When a circuit breaker opens, its main shaft swings back fast and has to be caught. One arm lands on a damper and a second, identical one on a fixed stop. Design that arm.

- The shaft has splines of module 1, 28 teeth, 20 degrees, 30 mm over the tips, with a dimple for an M6 set screw that is centred on a tooth and points straight up when the breaker is open.
- Then the arm rests on a level face 32 mm behind the shaft's axis and 19.6 mm below it. The damper's head is 15 mm across.
- The damper meets the arm 11.5 mm above that rest position and is pressed down by it.
- Allow for a blow of 300 N m on the shaft, about 9 kN at the face.
- 10,000 openings, no grease. The works needs 4,000 arms a year.

The arm pushes a head that moves straight while its own tip moves on an arc, so the tip must be round. I give it an 8 mm radius, with its centre 34 mm from the shaft. Over the 11.5 mm of damping the arm comes from nearly level to 20 degrees below, and the contact wanders by only 2 mm, well inside the 15 mm head.

It is a laser-cut plate of C45, 12 mm thick. Above, it tapers straight from the 40 mm hub into the tip. Below, a hollow of 10 mm radius parts the two: when arm and damper meet, a straight underside would stand 4 mm lower than the tip at the near edge of the damper's head, and would strike that edge instead. The hollow clears it by 2 mm. The neck is still 17 mm deep, and the blow bends it with about 140 MPa, well under the 340 MPa at which soft C45 yields.

The tip is induction-hardened to 50 to 55 HRC, at least 1.5 mm deep, and the hub is left soft. 9 kN on an 8 mm radius, 12 mm wide, press steel on steel with about 1,900 MPa; untreated C45 starts to yield at about 600 MPa, and the tip also slides on the damper's head without grease. At 50 HRC it starts to yield only above 2,000 MPa. The depth is for the soft steel beneath: 1 mm down, the blow still stresses it with about 400 MPa, and 1.5 mm down with about 280, which it bears.

The broached bore spreads the blow over 28 teeth, at about 40 MPa if all of them carry. A set screw through the hub only keeps the arm from moving along the shaft. Since damper and stop have their faces at the same level, one shape serves both.

The model, in CadQuery:

```python
"""Stop arm, as it rests in the open breaker: the shaft's axis is Z, +Y is up and -X is behind."""

import math
import cadquery as cq


def polar(radius, angle, centre=(0, 0)):
    return (centre[0] + radius * math.cos(math.radians(angle)), centre[1] + radius * math.sin(math.radians(angle)))


PLATE = 12
SPLINE_MODULE = 1
SPLINE_TEETH = 28
SPLINE_BORE = 26.5
SPLINE_ROOM = 0.2
HUB_SCREW_M = 6
HUB_R = 20
STOP_ANGLE = 200
STOP_REACH = 34
STOP_TOE = polar(STOP_REACH, STOP_ANGLE)
STOP_TOE_R = 8  # induction-hardened to 50 to 55 HRC, at least 1.5 deep; the hub stays soft
HOLLOW_R = 10  # under the neck, clear of the damper's head
PRESSURE_ANGLE = 20


def gear_outline(teeth, module, room=0):
    """Involute teeth, the first on +x. room: what a splined hole has more at roots and tips."""
    pitch = module * teeth / 2
    base, root, tip = pitch * math.cos(math.radians(PRESSURE_ANGLE)), pitch - 1.25 * module + room, pitch + module - 0.02 + room

    def half_tooth(radius):
        here, there = math.acos(min(base / radius, 1)), math.radians(PRESSURE_ANGLE)
        return 90 / teeth + math.degrees(math.tan(there) - there - math.tan(here) + here)

    def flank(k, way):
        return [polar(radius, k * 360 / teeth + way * half_tooth(radius)) for radius in (root + 0.25 * module, pitch, tip)]

    outline = cq.Workplane("XY").moveTo(*flank(0, -1)[0])
    for k in range(teeth):
        rising, falling, following = flank(k, -1), flank(k, 1), flank(k + 1, -1)
        outline = (
            outline.threePointArc(rising[1], rising[2])
            .lineTo(*falling[2])
            .threePointArc(falling[1], falling[0])
            .threePointArc(polar(root, (k + 0.5) * 360 / teeth), following[0])
        )
    return outline.close()


# The hub and the toe, joined by their common tangent above and by a hollow below, so that only the toe meets the damper
spread = math.degrees(math.acos((HUB_R - STOP_TOE_R) / STOP_REACH))
from_hub, from_toe = HUB_R + HOLLOW_R, STOP_TOE_R + HOLLOW_R
hub_end = STOP_ANGLE + math.degrees(math.acos((from_hub**2 + STOP_REACH**2 - from_toe**2) / (2 * from_hub * STOP_REACH)))
toe_end = STOP_ANGLE + 180 - math.degrees(math.acos((from_toe**2 + STOP_REACH**2 - from_hub**2) / (2 * from_toe * STOP_REACH)))
hollow = polar(from_hub, hub_end)
arm = (
    cq.Workplane("XY")
    .moveTo(*polar(HUB_R, hub_end))
    .threePointArc(polar(HUB_R, STOP_ANGLE + 180), polar(HUB_R, STOP_ANGLE - spread))
    .lineTo(*polar(STOP_TOE_R, STOP_ANGLE - spread, STOP_TOE))
    .threePointArc(polar(STOP_TOE_R, STOP_ANGLE, STOP_TOE), polar(STOP_TOE_R, toe_end, STOP_TOE))
    .threePointArc(polar(HOLLOW_R, STOP_ANGLE - 90, hollow), polar(HUB_R, hub_end))
    .close()
    .extrude(PLATE)
)

# A hub for the main shaft: broached, and tapped for its set screw
bore = cq.Workplane("XY").circle(SPLINE_BORE / 2).extrude(PLATE)
spline = gear_outline(SPLINE_TEETH, SPLINE_MODULE, SPLINE_ROOM).extrude(PLATE)
screw = cq.Workplane("XZ", origin=(0, 0, PLATE / 2)).circle(HUB_SCREW_M / 2).extrude(-2 * HUB_R)

result = arm.cut(bore).cut(spline).cut(screw)
```
